At the tail of a quadcopter, a video aerial must point up and aft at 45°, clear of the body. The holder mounts on two upright round standoffs, 5 mm in diameter, 25 mm long and 32 mm apart between centres, and slides down over them by hand before the upper deck closes their tops. It has to fit in the 25 mm between the decks. Aerial stems are 3 to 3.6 mm thick, and must be held against vibration yet pull out by hand. The only load is the aerial's own weight and the odd knock. We build 1,500 aircraft a year, with one holder in each.

A soft material can grip both the standoffs and the stem without screws, so I mould the holder in TPU.

The body is a block of 39.4 x 7.8 x 15 mm with two upright bores. If they gripped over their full length, it would be hard to push on. Each is 4.8 mm only over its top 3 mm, and widens below that to at least 5.15 mm.

A mast 6.6 mm in diameter leans aft at 45° and guides the stem. Its 3.8 mm hole clears every stem size. No part of a simple two-part mould draws at that slant, so the hole is drilled afterwards in a jig. The grip comes from a 2.8 mm slot moulded in the block under the mast, which pinches stems of 3 to 3.6 mm. The slot draws in the same direction as the bores, so the mould needs no slide.

CAD program (build123d, mm):

```python
"""Tail holder. The mast guides the stem of the video aerial; the bore's point leads it in between the jaws."""

import math
from build123d import *

STANDOFF_D = 5
GRIP = 0.2  # by which a soft piece is tight on its seat
DRAFT = 0.6
LEAN = math.tan(math.radians(DRAFT))
TAIL_POST = (16, 89)
HOLDER_W, HOLDER_T, HOLDER_H, HOLDER_CHAMFER = 39.4, 7.8, 15, 1.2
HOLDER_BEVEL = (1.2, 25)  # of the rear lower edge between the standoffs: size, length
GRIP_L, BORE_PLAY, BORE_LEAD = 3, 0.15, 0.3  # a bore grips its standoff over this length only, and clears it elsewhere
MAST_D, MAST_ANGLE, MAST_Z, MAST_L, MAST_ROOT_R = 6.6, 45, 9, 10, 1
MAST_BORE, MAST_BORE_L, DRILL_POINT = 3.8, 8.5, 118  # a clearance hole, drilled since no slide draws at a slant
JAW_GAP, JAW_BACK = 2.8, 1.5  # a moulded slot under the mast pinches aerial stems of 3 to 3.6 mm; the y at which it ends
ON_BASE = (Align.CENTER, Align.CENTER, Align.MIN)
HANGING = (Align.CENTER, Align.CENTER, Align.MAX)
MAST_PLANE = Plane((0, 0, MAST_Z), x_dir=(1, 0, 0), z_dir=(0, math.cos(math.radians(MAST_ANGLE)), math.sin(math.radians(MAST_ANGLE))))


def post_bore(height):
    """A bore that slides down over a standoff: lead-in, a clear length with draft, and the gripping land at the top."""
    tight, clear, step = (STANDOFF_D - GRIP) / 2, (STANDOFF_D + BORE_PLAY) / 2, height - GRIP_L
    mouth = clear + step * LEAN
    with BuildPart() as bore:
        with BuildSketch(Plane.XZ):
            Polygon((0, 0), (mouth + BORE_LEAD, 0), (mouth, BORE_LEAD), (clear, step - 2 * BORE_LEAD), (tight, step), (tight, height), (0, height), align=None)
        revolve(axis=Axis.Z)
    return bore.part


def holder_blank():
    """The tail holder as moulded: a block that slides onto the tail standoffs, with a slanted mast and the jaws under it."""
    bevel, length = HOLDER_BEVEL
    roof = [(y, MAST_Z + y * math.tan(math.radians(MAST_ANGLE)) + MAST_BORE / 2 / math.cos(math.radians(MAST_ANGLE))) for y in (JAW_BACK, -HOLDER_T)]
    with BuildPart() as blank:
        with BuildSketch(Plane((0, 0, HOLDER_H), x_dir=(1, 0, 0), z_dir=(0, 0, -1))) as plan:
            Rectangle(HOLDER_W, HOLDER_T)
            chamfer(plan.vertices(), HOLDER_CHAMFER)
        extrude(amount=HOLDER_H, taper=DRAFT)
        with Locations(MAST_PLANE):
            Cylinder(MAST_D / 2, MAST_L, rotation=(0, 0, 90), align=ON_BASE)
        fillet(blank.edges(Select.NEW), MAST_ROOT_R)
        with BuildSketch(Plane.YZ), Locations((HOLDER_T / 2, 0)):
            RegularPolygon(bevel + HOLDER_H * LEAN, 4)
        extrude(amount=length / 2, both=True, mode=Mode.SUBTRACT)
        with GridLocations(2 * TAIL_POST[0], 0, 2, 1):
            add(post_bore(HOLDER_H), mode=Mode.SUBTRACT)
        with BuildPart(mode=Mode.SUBTRACT):
            with BuildSketch(), Locations((0, JAW_BACK)):
                Rectangle(JAW_GAP + 2 * MAST_Z * LEAN, HOLDER_T, align=(Align.CENTER, Align.MAX))
            extrude(amount=HOLDER_H, taper=DRAFT)
            with BuildSketch(Plane.YZ):
                Polygon((-HOLDER_T, 0), (JAW_BACK, 0), *roof, align=None)
            extrude(amount=JAW_GAP, both=True, mode=Mode.INTERSECT)
    return blank.part


with BuildPart() as holder:
    add(holder_blank())
    with Locations(MAST_PLANE.offset(MAST_L - MAST_BORE_L)):
        Cylinder(MAST_BORE / 2, MAST_L, align=ON_BASE, mode=Mode.SUBTRACT)
        Cone(0, MAST_BORE / 2, MAST_BORE / 2 / math.tan(math.radians(DRILL_POINT / 2)), align=HANGING, mode=Mode.SUBTRACT)

result = holder.part
```
